- Links one cylinder rod to two forks on opposite sides, so that both move together.
- Datum: the rod's end face, on its axis. The rod is 8 mm across, moves 15 mm and may turn.
- A shoulder screw, 5 mm across and 14 mm long under its 9 mm head, seats on the rod and holds this part.
- Forks: steel noses 7 mm in diameter, centred 8 mm below the datum. Their prongs stand 5 to 8 mm either side of the middle, and the contact lines slide between 4.5 and 6.5 mm from the axis.
- The fork blocks come within 13.8 mm of the axis.
- Four screw heads on an 18 mm square end 0.1 mm above the datum when the rod is in.
- Load: 121 N out, 90 N back, with a knock at each end of travel.
- Above open food: no grease. 300 a year.

Steel noses must slide here without grease, so I turn the part from food-grade acetal. Being round, it works at any angle of the rod.

The groove is 7.2 mm wide, for 0.2 mm of play on the noses. The contact lines reach out to 10.3 mm from the axis, so the flanges are 24 mm across, which still clears the fork blocks by 1.8 mm. The neck is 8 mm, inside the prongs. Both of its roots have a 1.5 mm radius, because the flanges take the knock at the end of each stroke. The noses run outside those radii.

A 12 mm hub above the upper flange sets that flange 2.1 mm below the rod's end, clear of the four screw heads. The length is 13.9 mm and the bore 5.1 mm, each 0.1 mm free on the shoulder screw. The screw then tightens on the rod and never squeezes the plastic.

The part in build123d (millimetres):

```python
"""Spool."""

from build123d import *

SHOULDER_D = 5
SHOULDER_L = 14
LEAD_IN = 0.3
SPOOL_D, GROOVE_W, GROOVE_DROP, SPOOL_EDGE = 24, 7.2, 8, 0.3
SPOOL_NECK_D, SPOOL_HUB_D, SPOOL_PLAY = 8, 12, 0.1  # the screw's shoulder seats on the rod and leaves the plastic unclamped
SPOOL_ROOT_R = 1.5  # where the flanges, which stop the arms at every stroke, join the neck
SPOOL_L, SPOOL_BORE = SHOULDER_L - SPOOL_PLAY, SHOULDER_D + SPOOL_PLAY
SPOOL_FLANGE = SPOOL_L - GROOVE_DROP - GROOVE_W / 2
UP = (Align.CENTER, Align.CENTER, Align.MIN)
DOWN = (Align.CENTER, Align.CENTER, Align.MAX)

groove_top, groove_bottom = -GROOVE_DROP + GROOVE_W / 2, -GROOVE_DROP - GROOVE_W / 2
with BuildPart() as spool:
    with Locations((0, 0, groove_top), (0, 0, -SPOOL_L)):
        Cylinder(SPOOL_D / 2, SPOOL_FLANGE, align=UP)
    chamfer(spool.edges().filter_by(GeomType.CIRCLE), SPOOL_EDGE)
    with Locations((0, 0, groove_bottom)):
        Cylinder(SPOOL_NECK_D / 2, GROOVE_W, align=UP)
    fillet(spool.edges().filter_by(GeomType.CIRCLE).group_by(SortBy.RADIUS)[0], SPOOL_ROOT_R)
    Cylinder(SPOOL_HUB_D / 2, -groove_top - SPOOL_FLANGE, align=DOWN)
    chamfer(spool.edges().sort_by(Axis.Z)[-1], SPOOL_EDGE)
    with Locations(Plane((0, 0, -SPOOL_L), z_dir=(0, 0, -1))):
        CounterSinkHole(SPOOL_BORE / 2, SPOOL_BORE / 2 + LEAD_IN, counter_sink_angle=90)

result = spool.part
```
